A soft water tube, 4 mm outside, runs to the cylinder in a toy thumb. It has to pass the thumb's base at a fixed spot, yet slide lengthwise as the thumb turns. Design the piece that leads it.

The base is two plates with inner faces 17 mm apart, closed over your part. On one common axis, the datum, the upper plate has a ribbed 2 mm socket and the lower one a 2.1 mm hole. Both go right through the plates, which are 2 mm thick and end 3 mm behind this axis. Their rear edge is straight but not square: seen from the upper plate, it slants forward to the right by 32.5 degrees. The tube should pass parallel to this axis, 8.5 mm behind it. Keep clear of the cylinder's head, which sweeps a radius of 8 mm about a point 11 mm ahead, and of a notched wheel of radius 14.5 mm about a point 8 mm ahead and 20 mm to the right, seen from the upper plate.

The tube pulls with a few newtons at most. Quantity: 100,000 a year.

The two plates already close over this spot, so the guide is simply shut in between them and needs no screw. It is one ABS moulding: a post with a flag.

The post is 4 mm thick and spans the 17 mm gap with 0.05 mm to spare. A 2 mm peg at each end enters the plates. The upper one presses into the ribbed socket, so the guide stays in place while the base is being closed; the lower one drops into its hole.

Both pegs are round and on one axis, so they alone would leave it to the pressed peg's friction to keep the guide from turning. A sideways pull of 3 N at the eye turns it with 3 × 8.5 = 26 N mm, which takes 26 N of friction at the peg's 1 mm radius; four crushed ribs can't be trusted with that, and each 10 degrees of turn shifts the eye by 1.5 mm. So the flag's upper face has a rib, 1.2 mm wide and 1.5 mm high, that runs along the upper plate's slanting rear edge with 0.1 mm of play. At the plate's rounded corner it still bears 1.3 mm to the side of the axis, where the pull presses on it with 26 / 1.3 = 20 N, and its play lets the eye shift by less than 1 mm.

The flag is 1.6 mm thick, and its front part lies against the upper plate's inner face, which supports it. Its eye sits 8.5 mm behind the post and is 6 mm wide. That leaves the tube 2 mm of freedom, so it can slide and tilt as the thumb moves. The flag's front edge is cut back to pass the cylinder's head. The mould parts at the face that carries the upper peg, and everything draws along the post.

The part in build123d (millimetres):

```python
"""Tube guide. The thumb's tube runs down through its eye, parallel to its post, which is shut in between the base's plates.

The brief's datum axis stands at GUIDE_AT, parallel to Z. +X points ahead, +Z to the upper plate, and Z = 0 is midway between the plates.
"""

import math
from build123d import *

WALL = 1.6
DRAFT = 1.0  # on every wall that is deeper than SHALLOW
SHALLOW = 3.0
TUBE = 4.0
GUIDE_AT = (-51, 30.7)
GUIDE_EYE = (-59.5, 30.5)
BASE_IN = 8.5
EDGE_SLANT = 32.5  # of the upper plate's rear edge


def heading(a, b):
    return math.degrees(math.atan2(b[1] - a[1], b[0] - a[0]))


SIDE = Plane.XZ


def outline(*corners):
    """A flat face through corners (x, y) or (x, y, radius)."""
    if sum(a[0] * b[1] - a[1] * b[0] for a, b in zip(corners, corners[1:] + corners[:1])) < 0:
        corners = corners[::-1]
    points, bends = [Vector(*c[:2]) for c in corners], []
    for k, (point, corner) in enumerate(zip(points, corners)):
        if len(corner) == 2:
            bends.append((point, None, point))
            continue
        a, b = (points[k - 1] - point).normalized(), (points[(k + 1) % len(points)] - point).normalized()
        half = math.radians(a.get_angle(b)) / 2
        reach = corner[2] / math.tan(half)
        bends.append((point + a * reach, point + (a + b).normalized() * (corner[2] / math.sin(half) - corner[2]), point + b * reach))
    edges = []
    for (start, middle, end), following in zip(bends, bends[1:] + bends[:1]):
        if middle is not None:
            edges.append(Edge.make_three_point_arc(start, middle, end))
        if (following[0] - end).length > 1e-6:
            edges.append(Edge.make_line(end, following[0]))
    return Face(Wire(edges))


def rect(x0, x1, y0, y1, *radius):
    return outline((x0, y0, *radius), (x1, y0, *radius), (x1, y1, *radius), (x0, y1, *radius))


def disc(centre, d):
    return Face(Wire.make_circle(d / 2, Plane((*centre, 0))))


def bar(a, b, width):
    """A slot-shaped face from a to b."""
    return Pos(*a) * Rot(0, 0, heading(a, b)) * rect(-width / 2, math.dist(a, b) + width / 2, -width / 2, width / 2, width / 2)


def slab(face, low, high, plane=Plane.XY):
    return plane.location * Solid.extrude(Pos(0, 0, low) * face.face(), (0, 0, high - low))


def prism(face, start, end, plane=Plane.XY, draft=DRAFT):
    """An extrusion that narrows from start to end by the draft."""
    solid = slab(face, start, end)
    if abs(end - start) > SHALLOW + 1e-6:
        walls = [f for f in solid.faces() if abs(f.normal_at().Z) < 0.5]
        solid = solid.draft(walls, Plane((0, 0, start), z_dir=(0, 0, end - start)), draft)
    return plane.location * solid


def spun(*corners, axis=Axis.X):
    """Revolved about X from corners (x, radius), or about Z from corners (radius, z)."""
    return Solid.revolve(outline(*corners) if axis == Axis.X else SIDE.location * outline(*corners), 360, axis)


def boss(face, root, end, plane=Plane.XY, draft=DRAFT):
    add([prism(f, root, end, plane, draft) for f in (face if isinstance(face, list) else face.faces())])


def peg(at, d, root, end, plane=Plane.XY):
    """A peg with a lead-in."""
    lead = end - math.copysign(0.4, end - root)
    add(plane.location * Pos(*at) * spun((0, root), (d / 2, root), (d / 2, lead), (d / 2 - 0.3, end), (0, end), axis=Axis.Z))


def cut(*solids):
    add(list(solids), mode=Mode.SUBTRACT)


with BuildPart() as guide:
    add(slab(outline((-48.6, 33, 1.5), (-57, 37, 3), (-64.5, 33, 3), (-67.5, 22, 2), (-61, 18.5, 2), (-48.6, 28, 1.5)), BASE_IN - WALL, BASE_IN))
    boss(disc(GUIDE_AT, 4), BASE_IN - 1, 0.05 - BASE_IN)
    cut(slab(disc(GUIDE_EYE, TUBE + 2), 0, 12), slab(bar((-63.5, 22.6), (-60, 23.6), 2.4), 0, 12))
    peg(GUIDE_AT, 2, BASE_IN, BASE_IN + 2)
    peg(GUIDE_AT, 2, 0.05 - BASE_IN, -BASE_IN - 1.9)
    # the rib behind the upper plate's rear edge keeps the guide from turning
    add(slab(Pos(*GUIDE_AT) * Rot(0, 0, EDGE_SLANT) * rect(-3.8, -2.6, -3.5, 2.5), BASE_IN - 0.5, BASE_IN + 1.5))

result = guide.part
```
